- Gives a prosthetic foot its outer shape, fills the shoe and covers the spring blades.
- Left foot, for a size 37 shoe, about 245 mm long inside; sandals show the toes.
- Datum: the ankle pivot, x to the rear, z up.
- Inside lies a sole blade, 44 mm wide and 3.04 thick, underside at z = -62, from x = 48 to -103. It then turns up 16°, and a rubber toe piece on its tip reaches x = -134. Along its middle it has a window 16 mm wide, from x = -70 to 12, and a slit 5 mm wide, from x = -103.5 to the tip.
- Above the heel stand a bracket 40 mm wide and an ankle housing 37 mm wide, which tilts from upright to 25° rearward, to suit the height of the shoe's heel, and must stay free.
- The shell has to come off by hand for service and stay on in walking. Rain gets in from above.
- The blades carry the 1,140 N of body weight; the shell passes it to the shoe.
- 500 a year.

A soft skin is wanted that bends with the blades and stretches over them, so I mould it in urethane foam. It is 237 mm long and 82 wide, with five toes that are parted at their tips.

The cavity is shaped by two cores. One is drawn straight up out of the heel, the other backward and upward at 25° out of the forefoot, so both leave through the ankle's opening. The room is 44.6 mm wide at the heel, just over the blade's width. Its floor follows the blade, with about 4 mm of foam under the arch and 8 under the heel.

At the back a lip reaches 5 mm over the sole blade. The toe goes in first, then the heel is swung up and the foam stretches until the lip snaps over. No fastener is needed.

The rim is cut low round the ankle, so the housing can tilt. A hole under the arch, 5.4 mm across at its narrowest, drains the rain in a flat shoe only. In a heeled one the foot slopes toes down by up to 25°, and with that hole alone water stands some 48 mm deep at the front of the room. So a second hole, just over 5 mm across, goes through the sole under the blade's slit, with its mouth at x = -114. At 25° about 5 mm of water still stays ahead of it, beside the toe piece, where the blade's tip holds it back.

CAD program (build123d, mm):

```python
"""Foot shell."""

import math
from functools import cache
from build123d import *

def sin(angle):
    return math.sin(math.radians(angle))


def cos(angle):
    return math.cos(math.radians(angle))


def tan(angle):
    return math.tan(math.radians(angle))


SOLE_Z = -62
MAIN_TIP = -103
SOLE_T = 3.04
SOLE_ANGLE = 16
SOLE_REAR = 48
SOLE_BEND = MAIN_TIP
SOLE_BEND_R = 25
FOOT_ROWS = [(-155, -8, 28, -48, -41, -45.5), (-149, -22, 35, -53, -37, -47), (-139, -34, 39, -58.5, -34.5, -50), (-125, -40, 40.5, -65.5, -32.5, -53.5),
             (-107, -41.5, 40.5, -70.5, -29, -56), (-80, -39, 37, -68.5, -15.5, -56), (-52, -35.5, 33, -66, 2.5, -56), (-35, -33.5, 32, -66, 16, -56),
             (-10, -32, 31, -67, 24, -56), (15, -31, 31, -69, 24, -56), (35, -30, 30, -70, 17, -56), (50, -25.5, 25.5, -68.5, 3, -56),
             (58, -18.5, 18.5, -66, -14, -56), (62, -11, 11, -62.5, -31, -55), (63.5, -4, 4, -58, -44, -54)]
FOOT_FULL = (2.3, 3.2)  # instep, sole
TOES = [(25, -173, 13.5, 8.5), (4.5, -170, 9, 7.3), (-9.5, -163, 8.2, 7.1), (-22, -154, 7.8, 7), (-32.5, -143, 7.3, 7)]  # y, tip, half width, half height
TOE_L, TOE_RISE, TOE_LINE = 42, 16, (-139, -50)
RIM = [(-75, 8), (-52, 2), (-40, -4.5), (-23, -15), (-8, -22.5), (10, -26.5), (26, -24.5), (42, -22), (75, -23)]
OPENING_X, LAST_HALF, LAST_PULL, LAST_TIP, LAST_ARCH, LAST_DEEP = (-44, 54), 22.3, 25, (-135, -50), 5, 49.5
HEEL_LIP, HEEL_LIP_H, HEEL_PLAY = 5, 4, 0.2  # snaps over the sole blade
FOOT_DRAINS, FOOT_DRAIN_D = [(0, 2, 16), (-116, 6, 20)], 5  # x of each one's top, its height over SOLE_Z, and length; the front one starts above the rising floor
UP = (Align.CENTER, Align.CENTER, Align.MIN)


def outline(corners, plane=Plane.XZ):
    """A sketch through corners (a, b), or (a, b, radius) where they are rounded."""
    with BuildSketch(plane) as sketch:
        Polygon(*[c[:2] for c in corners], align=None)
        for c in corners:
            if len(c) > 2:
                fillet(sketch.vertices().sort_by_distance((*c[:2], 0))[0], c[2])
    return sketch.sketch


def eased(rows, count):
    """Rows at even steps, on curves that pass through the given ones and never overshoot them."""
    steps = [math.hypot(b[0] - a[0], max(abs(v - u) for u, v in zip(a[1:], b[1:]))) for a, b in zip(rows, rows[1:])]
    rates = [[(v - u) / h for u, v in zip(a, b)] for a, b, h in zip(rows, rows[1:], steps)]
    slopes = [rates[0], *([2 * p * q / (p + q) if p * q > 0 else 0 for p, q in zip(a, b)] for a, b in zip(rates, rates[1:])), rates[-1]]
    out = []
    for i in range(count):
        s, k = i * sum(steps) / (count - 1), 0
        while k < len(steps) - 1 and s > steps[k]:
            s, k = s - steps[k], k + 1
        t, h = s / steps[k], steps[k]
        out.append([(1 + 2 * t) * (1 - t) ** 2 * a + t * (1 - t) ** 2 * h * p + t * t * (3 - 2 * t) * b + t * t * (t - 1) * h * q
                    for a, b, p, q in zip(rows[k], rows[k + 1], slopes[k], slopes[k + 1])])
    return out


def oval(plane, a0, a1, b0, b1, full=(2, 2), mid=None):
    """A closed section from a0 to a1 and b0 to b1, widest at mid. full, above and below: 2 is an ellipse, more is squarer."""
    mid = (b0 + b1) / 2 if mid is None else mid
    rising = [90 * (k / 6) ** math.log(6 * max(1, (b1 - mid) / (mid - b0)), 6) for k in range(7)]  # closer together where a tall top meets a low bottom
    points = []
    for angle in [*range(-90, 0, 15), *rising, *[180 - a for a in rising[-2::-1]], *range(195, 270, 15)]:
        high, n = (b1 - mid, full[0]) if sin(angle) > 0 else (mid - b0, full[1])
        r = (abs(cos(angle)) ** n + abs(sin(angle)) ** n) ** (-1 / n)
        points.append(plane.from_local_coords(((a0 + a1) / 2 + (a1 - a0) / 2 * r * cos(angle), mid + high * r * sin(angle), 0)))
    return Wire([Edge.make_spline(points, periodic=True, parameters=list(range(len(points) + 1)))])


@cache
def foot_loft(grow=0):
    rows = [(x + grow * max(0, x - 35) / 28, y0 - grow, y1 + grow, z0 - grow, z1 + grow * 1.15, mid) for x, y0, y1, z0, z1, mid in FOOT_ROWS]
    return Solid.make_loft([oval(Plane.YZ.offset(x), y0, y1, z0, z1, FOOT_FULL, mid) for x, y0, y1, z0, z1, mid in eased(rows, 36)])


def toe_level(x):
    """The height of the toes' widest line; they bend up as they lie in the shoe."""
    return TOE_LINE[1] + (TOE_LINE[0] - x) * tan(TOE_RISE)


def toe(y, tip, half, high):
    rows = [(tip + along, k * half, k * high) for along, k in ((0, 0.25), (1.2, 0.52), (4, 0.8), (10, 1), (20, 0.97), (30, 0.95), (TOE_L, 0.6))]
    return Solid.make_loft([oval(Plane.YZ.offset(x), y - w, y + w, toe_level(x) - 0.85 * h, toe_level(x) + 1.2 * h + (x - tip) * 0.12, (2.2, 2.4), toe_level(x))
                            for x, w, h in eased(rows, 12)])


def above_rim():
    with BuildPart() as room:
        with BuildSketch(Plane.XZ):
            with BuildLine():
                edge = Spline(*RIM)
                Polyline(edge @ 1, (RIM[-1][0], 50), (RIM[0][0], 50), edge @ 0)
            make_face()
        extrude(amount=50, both=True)
    return room.part


@cache
def foot_form():
    with BuildPart() as form:
        add(foot_loft())
        add(above_rim(), mode=Mode.SUBTRACT)
        for sizes in TOES:
            add(toe(*sizes))
    return form.part


def heel_last(top=20):
    """The room for heel and ankle, drawn upward out of the shell; the foam stretches to let its foot pass the lip."""
    (x0, x1), r, end, nose, under = OPENING_X, LAST_HALF, SOLE_REAR + HEEL_PLAY, SOLE_REAR - HEEL_LIP, SOLE_Z + SOLE_T + HEEL_PLAY
    ramp = x1 + 1 - nose
    lip = [(end, SOLE_Z), (end, under), (nose, under), (nose, under + HEEL_LIP_H), (nose + ramp, under + HEEL_LIP_H + ramp), (nose + ramp, SOLE_Z)]
    with BuildPart() as last:
        with BuildSketch(Plane.XY.offset(SOLE_Z)):
            with Locations(((x0 + x1) / 2, 0)):
                RectangleRounded(x1 - x0, 2 * r, r - 1)
        extrude(amount=top - SOLE_Z)
        with Locations((x0 / 2, 0, SOLE_Z)):
            Box(-x0, 2 * r - 0.4, 12, align=UP)
        extrude(outline(lip), amount=r, both=True, mode=Mode.SUBTRACT)
    return last.part


def toe_last(length=190):
    """The room for the forefoot, drawn out backward and upward through the opening."""
    (x, z), r = LAST_TIP, LAST_HALF - 0.2
    with BuildPart() as last:
        with BuildSketch(Plane((x, 0, z), x_dir=(0, 1, 0), z_dir=(cos(LAST_PULL), 0, sin(LAST_PULL)))):
            with BuildLine():
                roof = ThreePointArc((-r, -LAST_ARCH / 2), (0, LAST_ARCH / 2), (r, -LAST_ARCH / 2))
                Polyline(roof @ 1, (r, -LAST_DEEP), (-r, -LAST_DEEP), roof @ 0)
            make_face()
        extrude(amount=length)
        bend = SOLE_BEND - (SOLE_BEND_R + SOLE_T) * tan(SOLE_ANGLE / 2)
        floor = [(-170, SOLE_Z + (bend + 170) * tan(SOLE_ANGLE)), (bend, SOLE_Z, SOLE_BEND_R + SOLE_T), (200, SOLE_Z), (200, -130), (-170, -130)]
        extrude(outline(floor), amount=40, both=True, mode=Mode.SUBTRACT)
    return last.part


def foot_drains():
    """Through the sole, under the arch and under the blade's slit: cones that narrow outward and lean 25° to the rear on their way down."""
    r = FOOT_DRAIN_D / 2
    return [Solid.make_cone(r + length / 40, r, length, Plane((x, 0, SOLE_Z + high), z_dir=(sin(LAST_PULL), 0, -cos(LAST_PULL))))
            for x, high, length in FOOT_DRAINS]


with BuildPart() as part:
    add(foot_form())
    add(heel_last(), mode=Mode.SUBTRACT)
    add(toe_last(), mode=Mode.SUBTRACT)
    add(foot_drains(), mode=Mode.SUBTRACT)

result = part.part
```
